The tailplane of our twin-boom UAV sits on two fins that lean inward by 8.5 degrees. Design its right half, with the corner that turns down onto the fin. 24 a year.

Datum: centreline and leading edge. The section is symmetric, 160 long and 21.6 thick. The fin has the same section; its top is centred 355 out and 13.6 below, with holes for 2.9 tapping screws 19 and 89 aft. The rudder's 2 mm hinge wire stands 3.7 out of it, 120 aft.

The left half butts at the centreline. A 10 × 1 tube in 7075, 27 aft, runs through both halves to 300 out. The elevator hinges 118 aft on a 2 mm wire, reaches 326 out, has a nose of 5.6 radius, and takes a lug of 5.4 width at 165. A white beacon with a 14 foot and a 6 spigot stands on the centreline, 71 aft; its lead comes up through the fin, out of a 10 hole 63 aft. The lead of a whip antenna on the left half comes up the same way, and crosses the centreline 49 aft.

At 35 m/s the whole tailplane lifts with 85 N.

A hollow foil that bends through 81.5 degrees into a leaning fin suits laser-sintered PA12, painted. The wall is 0.9, since the weight sits far aft.

Between the fins, 85 N over 710 bends the middle with at most 7.5 N·m. Tied to the skins, the tube alone can carry that across the glued joint: 7,500 / 58 = 129 MPa. Its bore is 10.2, in a sleeve of 13. By itself that sleeve would hang free: it stops 2.6 short of the skin above and below, and only the 1.5 wall at the centreline would hold it, so the glue would carry the bending alone. A web 2 thick above the sleeve and one below therefore tie it to the skins from the centreline to 303 out. They leave the nose open only at its outer end, so a 6 hole goes through the centreline wall, 12 aft, to blow the powder out. The left half's designer is asked for the same two webs and the same hole; without the webs there, the tube has no hold on that side of the joint.

The corner turns on a 16 radius and stays thick-walled. A duct through it passes both leads, and an 8 hole in the centreline wall lets the antenna's on into the left half. Two screws go down through it into the fin; their heads sit in 6.2 bores, 7 above the joint. A small pocket clears the rudder's wire.

At the rear a cove leaves the elevator's nose 0.8 of room, and a printed tongue makes the lug. Half the beacon's boss stands at the centreline. A pointed ridge runs out behind the corner, and a small blister sits on the corner's outer face.

The part in build123d (millimetres):

```python
"""Right stabilizer, in the aircraft's axes: X aft, Y out to the right, Z up.

The brief's datum, the leading edge on the centreline, lies at (1759, 0, 932). What depends on side < 0 (a servo's bay and an antenna's foot) belongs to the left half and is left out here.
"""

import math
from functools import cache
from build123d import *

CUT = Mode.SUBTRACT
SIDES = (1, -1)  # right, left
FAR = 2000
LUG_W = 5.4
BOOM_Y = 400
BOOM_Z = 620
FIN_LEAN, STAB_Z, ELBOW_R = 8.5, 932, 16
FIN_TOP = (STAB_Z - BOOM_Z) / math.cos(math.radians(FIN_LEAN)) - ELBOW_R * math.tan(math.radians(45 - FIN_LEAN / 2))
STAB_HALF = BOOM_Y - FIN_TOP * math.sin(math.radians(FIN_LEAN)) - ELBOW_R * math.cos(math.radians(FIN_LEAN))
STAB_FOIL = (1759, 1919, 21.6)  # leading edge, trailing edge, thickness
TAIL_WALL = 0.9
TAIL_WIRE = 2
RUDDER_FOOT = (1797, -72)
RUDDER_HEAD = (1875, 286)
TAIL_SPAR_D = 10
STAB_SPAR_X = 1786
STAB_SPAR_HALF = 300
STAB_SCREWS = (1778, 1848)
ELEVATOR_X, ELEVATOR_R, ELEVATOR_HALF, ELEVATOR_HORN, ELEVATOR_LUG = 1877, 5.6, 326, 262, 165
FIN_POINT, FIN_BLISTER = (1853, 1924, 21), (1800, 1840, 12, 10)  # the ridge that runs out at each corner; the blister on the right one
BEACON_X, WHIP_AT, WHIP_DUCT_X = 1830, (1852, -45), 1808
TAIL_SERVO_HOLES = [(-30, -6), (-30, -26)]
TAIL_LEAD_WAY = (-24, -6, -5, 5, 3)  # a mated pair of servo plugs is 11 by 4
TAIL_ARM_TOP = 5
TAIL_PUSHROD = 40
TAIL_HORN_T = 2
TAIL_CASE = 7.5


def block(x0, x1, y0, y1, z0, z1):
    return Solid.make_box(abs(x1 - x0), abs(y1 - y0), abs(z1 - z0), Plane((min(x0, x1), min(y0, y1), min(z0, z1))))


def rod(a, b, d):
    way = Vector(b) - Vector(a)
    return Solid.make_cylinder(d / 2, way.length, Plane(a, z_dir=way))


def peg(at, d, z0, z1):
    """A cylinder along the Z of a place."""
    return at * rod((0, 0, z0), (0, 0, z1), d)


def facing(point, normal, x_dir=None):
    normal = Vector(normal).normalized()
    x_dir = Vector(x_dir or ((1, 0, 0) if abs(normal.X) < 0.9 else (0, 1, 0)))
    return Location(Plane(point, x_dir - normal * x_dir.dot(normal), normal))


def outline(corners):
    """A face through corners (u, v) or (u, v, radius)."""
    face = Face(Wire.make_polygon([c[:2] for c in corners]))
    for u, v, radius in (c for c in corners if len(c) > 2):
        face = face.fillet_2d(radius, [face.vertices().sort_by_distance((u, v, 0))[0]])
    return face if face.normal_at().Z > 0 else -face


def oblong(u0, u1, v0, v1, radius):
    return outline([(u0, v0, radius), (u1, v0, radius), (u1, v1, radius), (u0, v1, radius)])


def prism(face, plane, start, end):
    return Solid.extrude(plane.offset(start) * face, plane.z_dir * (end - start))


def rotor(profile):
    """The solid that a profile of (radius, z) sweeps about Z."""
    return Solid.revolve(Plane.XZ * outline(profile), 360, Axis.Z)


def foil_curve(z, le, te, thick, inset=0.0, upto=1.0):
    """A symmetric NACA section from one side round the nose to the other, as far aft as upto."""
    def point(s):
        u = upto * s * s
        half = 5 * thick * (0.2969 * math.sqrt(u) - 0.126 * u - 0.3516 * u ** 2 + 0.2843 * u ** 3 - 0.1015 * u ** 4) + 0.3 * u
        return Vector(le + (te - le) * u, math.copysign(half, s), z)
    steps = [k / 8 - 1 for k in range(17)]
    ways = [(point(s + 1e-4) - point(s - 1e-4)).normalized() for s in steps]
    return Edge.make_spline([point(s) + Vector(w.Y, -w.X) * inset for s, w in zip(steps, ways)], parameters=steps)


def foil(*sizes, **more):
    curve = foil_curve(*sizes, **more)
    return Wire([curve, Edge.make_line(curve @ 1, curve @ 0)])


def foil_loft(rows, **more):
    return Solid.make_loft([foil(*row, **more) for row in rows], ruled=True)


RUDDER_LENGTH = math.dist(RUDDER_FOOT, RUDDER_HEAD)
RUDDER_WIRE_L, RUDDER_WIRE_FOOT = round(RUDDER_LENGTH) + 28, -7.8
RUDDER_HINGE = facing((RUDDER_FOOT[0], 0, RUDDER_FOOT[1]), (RUDDER_HEAD[0] - RUDDER_FOOT[0], 0, RUDDER_HEAD[1] - RUDDER_FOOT[1]))
ELEVATOR_HINGE = facing((ELEVATOR_X, 0, STAB_Z), (0, 1, 0))
ELEVATOR_SERVO = ELEVATOR_HINGE * Pos(-TAIL_PUSHROD, 0, -ELEVATOR_HORN + TAIL_HORN_T / 2 - TAIL_ARM_TOP)
STAB_PLANE = facing((0, 0, STAB_Z), (0, 1, 0))


def fin_place(side):
    return Location((0, side * BOOM_Y, BOOM_Z), (side * FIN_LEAN, 0, 0))


def cove(z0, z1, r0, r1):
    """The room of a control surface, in its hinge's frame."""
    def section(z, r):
        lip = [Vector(-0.6 * r, s * 0.8 * r, z) for s in SIDES]
        behind = Wire.make_polygon([lip[1], (-0.6 * r, -30, z), (150, -30, z), (150, 30, z), (-0.6 * r, 30, z), lip[0]], close=False)
        return Wire([Edge.make_three_point_arc(lip[0], (-r, 0, z), lip[1]), *behind.edges()])
    return Solid.make_loft([section(z0, r0 + 0.8), section(z1, r1 + 0.8)], ruled=True)


def behind(hinge, radius):
    """What stays solid to carry a cove."""
    return hinge * block(-radius - 2, 200, -50, 50, -FAR, FAR)


def tongue(hinge, z):
    return hinge * prism(outline([(-10, -3.2), (3.2, -3.2, 3.1), (3.2, 3.2, 3.1), (-10, 3.2)]), Plane.XY, z - LUG_W / 2, z + LUG_W / 2)


def bay_block(servo):
    return servo * block(-36.2, 10.5, -20, 20, -33.5, 11.2)


def bay_cuts(servo, side):
    """The pocket of a tail servo, which opens to one side. Its lead's mated plugs and service loop go through the floor into the hollow skin."""
    across = lambda x0, x1, y, z0, z1: servo * block(x0, x1, side * y, side * 20, z0, z1)
    return [across(-26.2, 9.3, -TAIL_CASE, -32.2, 10), across(-35, -26, -1, -32.2, 0), across(-35, 9.3, TAIL_CASE, -32.2, 10), servo * prism(oblong(*TAIL_LEAD_WAY), Plane.XY, -36, -30),
            *[servo * rod((x, 0, z), (x, -side * 6.5, z), 1.7) for x, z in TAIL_SERVO_HOLES]]


@cache
def stab_skin():
    return STAB_PLANE * foil_loft([(z, *STAB_FOIL) for z in (-STAB_HALF, STAB_HALF)])


def stab_screw_places(side):
    return [fin_place(side) * Pos(x, 0, FIN_TOP + 7) for x in STAB_SCREWS]


def fin_point(side):
    x0, x1, high = FIN_POINT
    plan = outline([(x0, -4), (x1, -0.6), (x1, 0.6), (x0, 4)])
    ridge = outline([(x0, 0.5), (STAB_FOIL[1] + 0.3, 0.5), (x1, high), (x0, high - 3)])
    return fin_place(side) * Pos(0, 0, FIN_TOP) * (prism(plan, Plane.XY, 0, 30) & prism(ridge, Plane.XZ, -10, 10))


def fin_blister():
    x0, x1, out, up = FIN_BLISTER
    return fin_place(1) * facing((0, out, FIN_TOP + up), (1, 0, 0)) * rotor([(0, x0), (8, x0, 7.5), (8, x1, 7.5), (0, x1)])


side = 1

end, half = side * STAB_HALF, block(0, 2 * FAR, 0, side * FAR, 0, FAR)
bend = Axis((0, end, STAB_Z - ELBOW_R), (-side, 0, 0))
elbow = lambda face: Solid.revolve(STAB_PLANE * Pos(0, 0, end) * face, 90 - FIN_LEAN, bend)
along = lambda x, d, y0, y1: rod((x, side * y0, STAB_Z), (x, side * y1, STAB_Z), d)
upright = lambda x, y, d, z0=-20: rod((x, y, STAB_Z + z0), (x, y, STAB_Z + 20), d)
wire_end = (RUDDER_HINGE * Pos(0, 0, RUDDER_WIRE_FOOT + RUDDER_WIRE_L)).position
duct = oblong(STAB_SCREWS[0] + 6, STAB_SCREWS[1] - 6, -7.5, 7.5, 4)
web = block(STAB_SPAR_X - 1, STAB_SPAR_X + 1, 0, side * (STAB_SPAR_HALF + 3), STAB_Z - 20, STAB_Z + 20)  # ties the tube's sleeve to both skins
solid = [web, along(STAB_SPAR_X, TAIL_SPAR_D + 3, 0, STAB_SPAR_HALF + 3), upright(BEACON_X, 0, 16), *[bay_block(ELEVATOR_SERVO), upright(*WHIP_AT, 12)] * (side < 0)]
with BuildPart() as stab:
    add(stab_skin() & half)
    add(elbow(Face(foil(0, *STAB_FOIL))))
    add([fin_point(side), *[fin_blister()] * (side > 0)])
    add([upright(BEACON_X, 0, 15, 5) & half & block(0, 2 * FAR, -FAR, FAR, 0, STAB_Z + 11), *[rod((*WHIP_AT, STAB_Z), (*WHIP_AT, STAB_Z + 9.5), 11)] * (side < 0)])
    add((STAB_PLANE * foil_loft([(side * z, *STAB_FOIL) for z in (1.5, STAB_HALF - 2)], inset=TAIL_WALL, upto=0.78)).cut(*solid, behind(ELEVATOR_HINGE, ELEVATOR_R)), mode=CUT)
    add([elbow(duct), STAB_PLANE * prism(duct, Plane.XY, side * (STAB_HALF - 8), end)], mode=CUT)
    add([ELEVATOR_HINGE * cove(-ELEVATOR_HALF - 1, ELEVATOR_HALF + 1, ELEVATOR_R, ELEVATOR_R), along(STAB_SPAR_X, TAIL_SPAR_D + 0.2, -1, STAB_SPAR_HALF + 0.5)], mode=CUT)
    add(tongue(ELEVATOR_HINGE, side * ELEVATOR_LUG))
    for cut in bay_cuts(ELEVATOR_SERVO, 1) * (side < 0):
        add(cut, mode=CUT)
    add([along(ELEVATOR_X, TAIL_WIRE + 0.2, 0, 380), along(BEACON_X, 6, -1, 12), *[upright(*WHIP_AT, 5.2, -3), rod((*WHIP_AT, STAB_Z - 2), (WHIP_AT[0] - 9, WHIP_AT[1], STAB_Z - 2), 4)] * (side < 0)], mode=CUT)
    add(along(STAB_FOIL[0] + 12, 6, -1, 4), mode=CUT)  # powder way of the nose
    add([upright(BEACON_X, 0, 6.2, -1), along(WHIP_DUCT_X, 8, -1, 4), peg(fin_place(side) * Pos(*wire_end), 4.5, -6, 0.5)], mode=CUT)
    add([at * rotor([(0, -8), (1.7, -8), (1.7, 0), (3.1, 0), (3.1, 30), (0, 30)]) for at in stab_screw_places(side)], mode=CUT)

result = stab.part
```
